One of a pair of hub plates that carry a scrap grab's tine and its cylinder. Datum: the tine's pivot axis, x outward, z up; y from the tine's middle plane.

- **Hub core:** upright face at x = −206, from z = −70 to 100, bottom plate included.
- **Pivot bush:** seat 75 mm at (0, 0); its 92 mm flange bears at y = 66.
- **Cylinder pin bush:** seat 48 mm at (65, 105); pressed in from between the pair, its 56 mm flange against the inner face.
- **Between the pair:** a 95 mm sleeve on the pivot; inner faces at y = 43.
- **Tine:** its sides sweep past at y = 72. Fully open, its flat root lands on a line 70 mm from the pivot, whose normal points 46° below outward; it touches from 52 to 102 mm beyond that normal's foot.
- **Hoses:** two of 18 mm arch between the pair, centres up to (73, 200), and need shelter.
- **Loads on this plate:** 181 kN at the pivot, outward and 28° down; 63 kN at the cylinder pin; 52 kN on the landing.
- **Number:** 150 a year. Outdoors, among scrap.

Two bores must line up with those of the partner plate after a lot of welding, so I laser cut the outline with undersize pilot holes and bore both seats in the finished hub. The plate is 25 mm S355.

It fills y = 43 to 68. A 100 mm spot face, 2 mm deep and cut after welding, brings the flange's seat to 66 and makes it true.

Round the pivot the edge has a 70 mm radius, which leaves 32.5 mm of metal outside the seat. The net section is about 1,575 mm², so 181 kN gives 115 MPa.

The front edge is straight for 98 mm and serves as the opening stop: the tine's root touches its outer 46 mm, and 52 kN on 46 × 25 mm is 45 MPa. Above it a round ear of 100 mm radius rises to z = 212. It covers the hoses' arch from the side and leaves over 60 mm of metal round the cylinder pin's seat. That seat's 0.8 mm lead-in is on the inner mouth, because its bush enters from there: left sharp, that edge would be shaved as the bush is pressed in.

The part in build123d (millimetres):

```python
"""Bracket right. Its straight front edge is the opening stop, on which the tine's root lands.

Drawn flat: x runs outward from the hub's axis, with the pivot at x = 300; y is the height above the pivot,
and z runs from the plate's inner face to its outer one.
"""

from math import cos, radians, sin, sqrt, tan
from build123d import *

UP = (0, 0, 1)


def polar(length, angle):
    return Vector(length * cos(radians(angle)), length * sin(radians(angle)))


def leaving(point, angle, centre, radius):
    """Where the line through the point leaves the circle."""
    along = (centre - point).dot(polar(1, angle))
    return point + polar(along + sqrt(radius**2 - (centre - point).length ** 2 + along**2), angle)


def rims(part, d):
    """The mouths of a bore of that diameter, from the lowest up."""
    return part.edges().filter_by(GeomType.CIRCLE).filter_by(lambda e: abs(2 * e.radius - d) < 1e-6 and e.is_closed).sort_by(Axis.Z)


TINES = 5
SECTOR = 360 / TINES
PIVOT = Vector(300, 0)
BASE_PIN = Vector(365, 105)
OPENING = 62
LEAD_IN = 0.8
BRACKET_T, BRACKET_GAP = 25, 86
BRACKET_OUT = BRACKET_GAP / 2 + BRACKET_T
HUB_FLAT = BRACKET_OUT / tan(radians(SECTOR / 2))  # the brackets' outer faces meet at the core's corners
HUB_TOP = 100
HUB_R = 70
EAR, EAR_R, EAR_END = Vector(355, 112), 100, -27
PIVOT_SEAT = 75
EYE_SEAT = 48
SPOT_D, SPOT_DEPTH = 100, 2  # faced in the welded hub, for the pivot bushes' flanges
ROOT_N = 72
LANDING = 98  # the brackets' straight edge
hand = 1

stop_n = ROOT_N - 180 + OPENING
stop_start = PIVOT + polar(HUB_R, stop_n)
ear_foot = leaving(Vector(0, HUB_TOP), 180, EAR, EAR_R)
with BuildPart() as bracket:
    with BuildSketch():
        with BuildLine():
            edge = Polyline(ear_foot, (HUB_FLAT, HUB_TOP), (HUB_FLAT, -HUB_R), (PIVOT.X, -HUB_R))
            RadiusArc(edge @ 1, stop_start, -HUB_R)
            edge = Polyline(stop_start, stop_start + polar(LANDING, stop_n + 90), EAR + polar(EAR_R, EAR_END))
            ThreePointArc(edge @ 1, EAR + (0, EAR_R), ear_foot)
        make_face()
    extrude(amount=BRACKET_T, dir=UP)
    with Locations(PIVOT + (0, 0, BRACKET_T)):
        CounterBoreHole(PIVOT_SEAT / 2, SPOT_D / 2, SPOT_DEPTH)
    with Locations(BASE_PIN):
        Hole(EYE_SEAT / 2)
    chamfer([rims(bracket.part, PIVOT_SEAT)[-1], rims(bracket.part, EYE_SEAT)[0]], LEAD_IN)  # where each bush enters
    if hand < 0:
        mirror(about=Plane.XZ, mode=Mode.REPLACE)

result = bracket.part
```
